Inside the pivot of a microscope's slide finger there is a low ring-shaped space for a spring. The spring closes the finger: 41 N mm when shut, about 77 N mm when the finger has been opened 30° clockwise, seen from above.

Datum is the pivot's axis at the top of the fixed plate; x points to the user, y to the right.

- The space lies between a post of up to 7.3 mm and a wall of 14.5 mm diameter. The wall draws in above 2.8 mm, and the roof is at 3.35 mm.
- The plate is 2 mm thick and has a 1.5 mm hole at (6.5, 1.2).
- The finger's roof is 0.95 mm thick and has a 1.5 mm hole, at (−1.2, −6.5) when shut.
- Nothing may stand higher than the pivot's head, at 5.1 mm.

The finger is opened for every slide, for years, and ethanol gets in during daily wiping. We build 2,000 instruments a year with one spring each.

The torque has to rise by 36 N mm over 30°, inside 3.35 mm of height. I use 0.9 mm wire in 2.25 turns of 13 mm mean diameter. Its rate is 193,000 × 0.9⁴ / (64 × 13 × 2.25) = 68 N mm per radian, or 35 N mm over 30°.

The turns lie almost touching, 0.92 mm apart, so the coil is 3 mm high and keeps about 0.2 mm at top and bottom. It is wound so that opening tightens it. It then shrinks toward the post, where there is room, and away from the wall.

Each end bends through a 1.2 mm radius into its hole, one down and one up. No other fixing is needed.

The shape given is the fitted one, with the finger shut. For 41 N mm there, the free spring must stand 41 / 68 = 0.6 radian, or 35°, further unwound.

At 77 N mm the wire sees 32 × 77 / (π × 0.9³) = 1,080 MPa. Stainless 304 bears that only as hard-drawn spring wire. It also stands the ethanol.

The part in build123d (millimetres):

```python
"""Finger spring."""

from build123d import *

Z = Vector(0, 0, 1)
COIL_R, COIL_WIRE, COIL_TURNS, COIL_PITCH, HOOK_R, HOOK_L, COIL_Z = 6.5, 0.9, 2.25, 0.92, 1.2, 1, 0.65

with BuildPart() as spring:
    with BuildLine() as path:
        coil = Helix(COIL_PITCH, COIL_PITCH * COIL_TURNS, COIL_R, (0, 0, COIL_Z), lefthand=True)
        for end, way, up in ((0, -1, -Z), (1, 1, Z)):
            t = (coil % end) * way
            side = (up - t * up.dot(t)).normalized()
            hook = TangentArc(coil @ end, coil @ end + (t + side) * HOOK_R, tangent=t)
            Line(hook @ 1, hook @ 1 + side * HOOK_L)
    wire = path.wires()[0]
    with BuildSketch(Plane(wire @ 0, z_dir=wire % 0)):
        Circle(COIL_WIRE / 2)
    sweep(path=wire)

result = spring.part
```
